- Post that carries a round die above the frame of a punching unit and lets the slugs out at the front.
- Heights run from the frame's seat, distances from the die's axis.
- Frame: socket 19.05 mm, 17.5 deep. Seat 25.4 wide, ending 11.9 in front; a step rises 16.5 behind.
- Screw from below: 1/4-20, its end 4.9 under the seat. It pulls the post down.
- Die: 19.03 mm across, foot at 34.9, top at 54.0, chamfered 0.5, with an 8.5 mm hole below.
- Die's set screw: 10-32, axis at 39.5, from a front corner.
- Load: 44 kN down. Slugs up to 7.45 mm across, 6.4 long.
- Shims up to 4.8 mm may go under the post.
- Work flanges pass 15 in front.
- Later keys from behind: 6.35 mm round at 39.5; a 3.9 mm tang, 12.7 behind, up to 8 high.
- 1,000 a year.

The die's foot, 18 mm across over an 11 mm slug bore, bears on 160 mm². That is 275 MPa, a load for toughened 42CrMo4 at 34 HRC.

Most of the piece is round about one axis, so it is turned from bar. The 31.75 mm post is then milled to the frame's 25.4 mm width, and to 11.9 mm in front so that flanges pass.

The 19.05 mm pocket is 10.3 mm deep, enough for the set screw. The 16 mm spigot keeps 11 mm in its socket on full shims. Both have a 0.3 mm relief in the corner, so die and shoulder seat flat after grinding.

Slugs fall into a 14.3 mm chute at 45°, nearly twice their width. It leaves the front 2.9 mm above the shoulder and does not cut into it. A round hole and a shallow keyway in the back wait for the keys.

The model, in OpenSCAD:

```openscad
// Die adapter. Origin on the shoulder that stands on the frame's seat.
// Only SEAT_Z, LOWER_KEY_Z and DIE_Z are heights over the frame's base.

$fn = 96;
eps = 0.01;

IN = 25.4;
SLIP = 0.02;
EDGE = 0.5;  // chamfer of turned ends and of the bores' mouths
POINT = 118;  // angle of a drill's point
RELIEF_W = 2;
RELIEF_H = 0.3;
SCREW_D = 1 / 4 * IN;
SCREW_CORE = 5.1;
SET_D = 0.19 * IN;
WIDTH = IN;
TOE_X = 15 / 32 * IN;
SEAT_Z = 1.375 * IN;
BORE = 3 / 4 * IN;  // spigot and die pocket
KEY_D = 6.4;
LOWER_KEY_Z = 39.7;
POST_D = 1.25 * IN;
POST_H = 57 / 32 * IN;
DIE_Z = 3.5 * IN;
DIE_L = 3 / 4 * IN;
POCKET_Z = DIE_Z - DIE_L - SEAT_Z;
SPIGOT_L = 16;  // long enough for 3/16 in of shims under the shoulder
SPIGOT_TAP = 14;
SPIGOT_DRILL = 18;
KEYWAY_W = 5 / 32 * IN;  // for the lower key's tang
KEYWAY_X = -WIDTH / 2;
KEYWAY_Z = LOWER_KEY_Z + KEY_D / 2 - SEAT_Z;
CHUTE_D = 9 / 16 * IN;
CHUTE_Z = 13;
CHUTE_ANGLE = 45;
CHUTE_DEPTH = 19;
SLUG_D = 11;
SLUG_Z = 22;
SET_Z = 39.5;
SET_ANGLE = 45;

// Length of a point of that diameter and included angle.
function cone(d, angle = POINT) = d / 2 / tan(angle / 2);

// A blind hole with its drill point, from z = 0 downward.
module drilled(d, depth) {
    rotate_extrude()
        polygon([[0, eps], [0, -depth - cone(d)], [d / 2, -depth], [d / 2, eps]]);
}

// The chamfer at the mouth of a bore, from z = 0 downward.
module lead_in(d) {
    translate([0, 0, -2 * EDGE])
        cylinder(r1 = d / 2 - EDGE, r2 = d / 2 + EDGE + eps, h = 2 * EDGE + eps);
}

module post() {
    linear_extrude(POST_H)
        intersection() {
            circle(d = POST_D);
            translate([TOE_X - POST_D, -WIDTH / 2])
                square([POST_D, WIDTH]);
        }
}

// Chamfered at its end, relieved under the shoulder.
module spigot() {
    r = (BORE - SLIP) / 2;
    neck = BORE / 2 - RELIEF_H;
    rotate_extrude()
        polygon([
            [0, -SPIGOT_L],
            [r - EDGE, -SPIGOT_L],
            [r, -SPIGOT_L + EDGE],
            [r, -RELIEF_W],
            [neck, -RELIEF_W],
            [neck, eps],
            [0, eps]
        ]);
}

difference() {
    union() {
        post();
        spigot();
    }

    // die pocket and slug hole
    translate([0, 0, POCKET_Z]) {
        cylinder(d = BORE, h = DIE_L);
        cylinder(r = BORE / 2 + RELIEF_H, h = RELIEF_W);
        drilled(SLUG_D, POCKET_Z - SLUG_Z);
    }
    translate([0, 0, POST_H])
        lead_in(BORE);

    // chute
    translate([TOE_X, 0, CHUTE_Z])
        rotate([0, 90 + CHUTE_ANGLE, 0])
            cylinder(d = CHUTE_D, h = 2 * CHUTE_DEPTH, center = true);

    // tapped hole in the spigot
    translate([0, 0, -SPIGOT_L])
        rotate([180, 0, 0]) {
            drilled(SCREW_CORE, SPIGOT_DRILL);
            translate([0, 0, -SPIGOT_TAP])
                cylinder(d = SCREW_D, h = SPIGOT_TAP + eps);
        }

    // set screw
    translate([0, 0, SET_Z])
        rotate([0, 90, SET_ANGLE])
            cylinder(d = SET_D, h = POST_D);

    // seat of the key for shaped dies
    translate([0, 0, SET_Z])
        rotate([0, -90, 0])
            cylinder(d = KEY_D, h = POST_D);

    // keyway
    hull()
        for (z = [-KEYWAY_Z, KEYWAY_Z])
            translate([KEYWAY_X, 0, z])
                rotate([0, -90, 0])
                    cylinder(d = KEYWAY_W, h = POST_D);
}
```
